- Charging contact of a mobile robot: a dock's sprung finger presses on its outer face and passes 8 A at 29.4 V.
- Datum: the contact's axis; zero is its seat in a plastic block, outward positive.
- The block has a Ø20.5 recess in front of the seat, and a Ø12.4 bore with a flat 5.2 off the axis, which stops rotation. Its back face is at −17.
- A cover's inner face is at +14, with a Ø22 hole for the finger.
- Held from behind by a DIN 6799 size 9 clip.
- The lead ends in an M5 ring lug, joined behind the clip. No plastic may lie in that clamped joint.
- Wet floors nearby; frequent docking. 600 a year.

Current, wear and damp point to brass with nickel plating; C360 also turns quickly. Everything but one flat is round, so it comes off the lathe from bar.

The head is 20 mm across and 13.5 mm long. It stops 0.5 mm short of the cover's inner face, so the cover doesn't load it, and the finger reaches it through the hole. A 1 mm chamfer eases the finger on.

The 12 mm shank has a milled flat 5 mm off the axis, which keeps it from turning while the lug is tightened. The clip's groove runs from −17.2 to −18.4, which leaves the 1.1 mm clip 0.3 mm of play on the block. The shank runs on to −21.2 and is tapped M5, 12 mm deep. The lug therefore clamps metal to metal, and creep in the plastic can't loosen the joint.

CAD program (build123d, mm):

```python
"""Dock contact. The pad that the dock's spring finger meets through the cover. A clip keeps its shank in the block, and the lead's lug is screwed to the shank's end,
so that no plastic lies in the joint. Zero is the pad's back."""

from build123d import *

DOCK_THREAD = 12
DOCK_PAD_D = 20
DOCK_PAD_R = 245.5
DOCK_SPOTFACE_R = 215
DOCK_SEAT_R = 232
DOCK_SHANK_D = 12
DOCK_FLAT = 5
DOCK_PLAY = 0.2
CLIP_GROOVE, CLIP_LAND = (9, 1.2), 4  # DIN 6799 9
UP = (0, 0, 1)
DOWN = (0, 0, -1)
PITCH = {3: 0.5, 4: 0.7, 5: 0.8, 6: 1, 8: 1.25, 10: 1.5, 16: 1.5}
HANGING = (Align.CENTER, Align.CENTER, Align.MAX)


def spot(x, y, z, way=UP):
    """A place on a face whose outward normal is way: holes go in from it, and a screw's head bears on it."""
    return Location(Plane((x, y, z), z_dir=way))


def outline(*points, plane=Plane.XY):
    """A closed sketch through (x, y) corners; a third size rounds that corner, or chamfers it if negative."""
    with BuildSketch(plane) as sketch:
        Polygon(*[p[:2] for p in points], align=None)
        for x, y, size in (p for p in points if len(p) > 2):
            corner = sketch.vertices().sort_by_distance((x, y, 0))[0]
            fillet(corner, size) if size > 0 else chamfer(corner, -size)
    return sketch.sketch


def profile(*points):
    """A half section (radius, z), to revolve about Z."""
    return outline(*points, plane=Plane.XZ)


def block(x, y, z, mode=Mode.ADD):
    """A box from spans along x, y and z."""
    with Locations((min(x), min(y), min(z))):
        Box(abs(x[1] - x[0]), abs(y[1] - y[0]), abs(z[1] - z[0]), align=Align.MIN, mode=mode)


def drill(places, d, depth):
    with Locations(*places):
        Cylinder(d / 2, depth, align=HANGING, mode=Mode.SUBTRACT)


def tap(places, size, depth):
    """Blind metric threads, with the tapping drill three pitches deeper."""
    drill(places, size, depth)
    drill(places, size - PITCH[size], depth + 3 * PITCH[size])


r, height, clip = DOCK_SHANK_D / 2, DOCK_PAD_R - DOCK_SEAT_R, DOCK_SPOTFACE_R - DOCK_PLAY - DOCK_SEAT_R
groove, end = [(r, clip - CLIP_GROOVE[1]), (CLIP_GROOVE[0] / 2, clip - CLIP_GROOVE[1]), (CLIP_GROOVE[0] / 2, clip), (r, clip)], clip - CLIP_LAND
with BuildPart() as contact:
    revolve(profile((0, end), (r, end, -0.3), *groove, (r, 0), (DOCK_PAD_D / 2, 0, -0.5), (DOCK_PAD_D / 2, height, -1), (0, height)), Axis.Z)
    block((DOCK_FLAT, r + 1), (-r, r), (end, 0), Mode.SUBTRACT)
    tap([spot(0, 0, end, DOWN)], 5, DOCK_THREAD)

result = contact.part
```
